- Soft running surface of a tapered free roller on a wheel's rim; 24,000 a year.
- Datum: the middle plane of the blade that carries the roller, along the roller's axis.
- Surface: on the wheel's circle, 107.5 mm in radius, with the roller's axis 83 mm from the wheel's centre.
- Core: nylon, from 4.5 to 25 mm. Its radius is 17.4 mm at the start, 19.4 mm at 15 mm and 18.9 mm at the end, where it has an open mouth of 16 mm radius.
- Blade: its face lies at 2.2 mm. A boss rises to 3.5 mm, with a radius of 17.5 mm at its foot and 16 mm at its top.
- A neighbouring roller noses into the open end. It fills a radius of 14.4 mm at 25 mm and 17.2 mm at 28.5 mm.
- The gaps between rollers on the floor should be as short as possible.
- Load 883 N standing, up to 160 N along the axis; wet floors.

To shorten the gaps, the tread runs past its core at both ends. It starts at 3 mm, which is 0.8 mm from the blade, and ends at 28.5 mm, which is 3.5 mm beyond the core.

The outer lip is conical inside, from 16.5 to 18.5 mm radius, so the neighbouring roller keeps more than 1 mm. It also covers most of the core's end face. At the blade the inside is dished to 19.5 mm radius, so it clears the boss.

TPU of 70 Shore A is moulded over the primed core. The core's crest holds it against the pull along the axis, and about 4 mm of rubber lies over that crest.

Two grooves, 2 mm wide and 1.2 mm deep, lie at 11 and 19.8 mm. The outer one still has 2.3 mm of rubber under it. The edges of the running surface are rounded by 0.8 mm.

The part in OpenSCAD (millimetres):

```openscad
// Large cone tread.

$fn = 96;
eps = 0.01;

WHEEL_R = 107.5;
TREAD_EDGE = 0.8;
GROOVE_ROUND = 0.4;
GROOVE_FLANK = 10;
BIG_CONE_R = 24.5;
BIG_CONE_END = 28.5;
BIG_CONE_GROOVES = [[11, 19.8], 2, 1.2];  // places, width, depth
BIG_CONE_Y = WHEEL_R - BIG_CONE_R;
CONE_START = 3;
CONE_CORE_START = 4.5;
CONE_CORE_END = 25;
CONE_CORE_R = [17.4, 19.4, 18.9];
CONE_CREST = 15;  // the crest keys the tread
CONE_MOUTH_R = 16;
CONE_LIP_R = 18.5;
CONE_DISH_R = 19.5;

// Radius, z from its crown, of a roller whose axis lies y from the axle: its outline is the wheel's circle.
function rim(z, y) = sqrt(WHEEL_R^2 - z^2) - y;

module round_outer(r) {
    offset(r = r) offset(delta = -r) children();
}

module round_inner(r) {
    offset(r = -r) offset(delta = r) children();
}

// Half the section of a whole roller, from its axis out to the grooved tread.
module tread_outline(y, start, end, grooves) {
    places = grooves[0];
    width = grooves[1];
    depth = grooves[2];
    low = width / 2 - depth * tan(GROOVE_FLANK);
    high = width / 2 + depth * tan(GROOVE_FLANK);

    round_outer(GROOVE_ROUND) round_inner(GROOVE_ROUND)
        difference() {
            round_outer(TREAD_EDGE)
                intersection() {
                    translate([-y, 0]) circle(WHEEL_R, $fn = 720);
                    translate([0, start]) square([WHEEL_R, end - start]);
                }
            for (z = places)
                translate([rim(z, y) - depth, z])
                    polygon([[0, -low], [2 * depth, -high], [2 * depth, high], [0, low]]);
        }
}

BIG_CONE_SKIN = [
    [CONE_CORE_R[2], CONE_CORE_END],
    [CONE_CORE_R[1], CONE_CREST],
    [CONE_CORE_R[0], CONE_CORE_START]
];

module big_cone_outline() {
    tread_outline(BIG_CONE_Y, CONE_START, BIG_CONE_END, BIG_CONE_GROOVES);
}

module hollow() {
    polygon(concat(
        [
            [-eps, BIG_CONE_END + eps],
            [CONE_LIP_R, BIG_CONE_END + eps],
            [CONE_LIP_R, BIG_CONE_END],
            [CONE_MOUTH_R + 0.5, CONE_CORE_END]
        ],
        BIG_CONE_SKIN,
        [
            [CONE_DISH_R, CONE_START],
            [CONE_DISH_R, CONE_START - eps],
            [-eps, CONE_START - eps]
        ]
    ));
}

rotate_extrude()
    difference() {
        big_cone_outline();
        hollow();
    }
```
